On a robot's shoulder a large chain sprocket, 5 mm thick, is stacked on a 10 mm spacer plate and a 6 mm housing plate, and the stack swings 100 degrees at 40 degrees/s on a fixed steel axle of 15.92 mm. One bearing a year must carry it and also hold the sprocket concentric with the housing: sprocket and housing plate have 20 mm bores, the spacer 20.2 mm. It takes 1.6 kN with the arm loaded and 4.3 kN if the motor stalls. A fixed collar stands 2.15 mm outside the sprocket's face and limits side play, and a bar slides just inside the housing plate, so nothing may stick out there.

If the sprocket ran out of true, the chain would tighten and slacken as the arm moved. One long bush therefore goes through the whole stack and centres sprocket and housing plate on the same 20.05 mm diameter. The spacer plate clears it, so only two bores have to line up.

The material is phosphor bronze, which suits slow swinging under load. Over 23 mm of bore the stall gives 4,300 N / (16 x 23 mm) = 12 MPa.

The body is 21 mm long, the thickness of the stack, and ends flush on the sliding bar's side. The 2 mm flange, 24 mm across, runs against the collar with 0.15 mm of play. Bore and seat are turned and reamed in one set-up. The 16 mm bore closes by about 0.03 mm when pressed in, leaving 0.05 mm on the axle.

CAD program (CadQuery, mm):

```python
"""Sprocket bush."""

import cadquery as cq

BUSH_TIGHT = 0.05
PIVOT_D, PIVOT_BUSH, BUSH_FLANGE = 16, 20, 2  # fixed axles and the seats of their bushes
SPROCKET_T = 5
SPROCKET_GAP = 10
SLEEVE_T = 6


def bush(bore, seat, length, flange=BUSH_FLANGE):
    """z = 0 under the flange."""
    body = cq.Workplane("XY").circle((seat + BUSH_TIGHT) / 2).extrude(-length)
    collar = cq.Workplane("XY").circle((seat + 4) / 2).extrude(flange)
    return (
        body.union(collar)
        .faces("<Z or >Z")
        .edges()
        .chamfer(0.3)
        .faces(">Z")
        .workplane(origin=(0, 0, 0))
        .hole(bore)
    )


SPROCKET_BUSH = bush(PIVOT_D, PIVOT_BUSH, SPROCKET_T + SPROCKET_GAP + SLEEVE_T)  # it also centres the sprocket on the housing plate

result = SPROCKET_BUSH
```
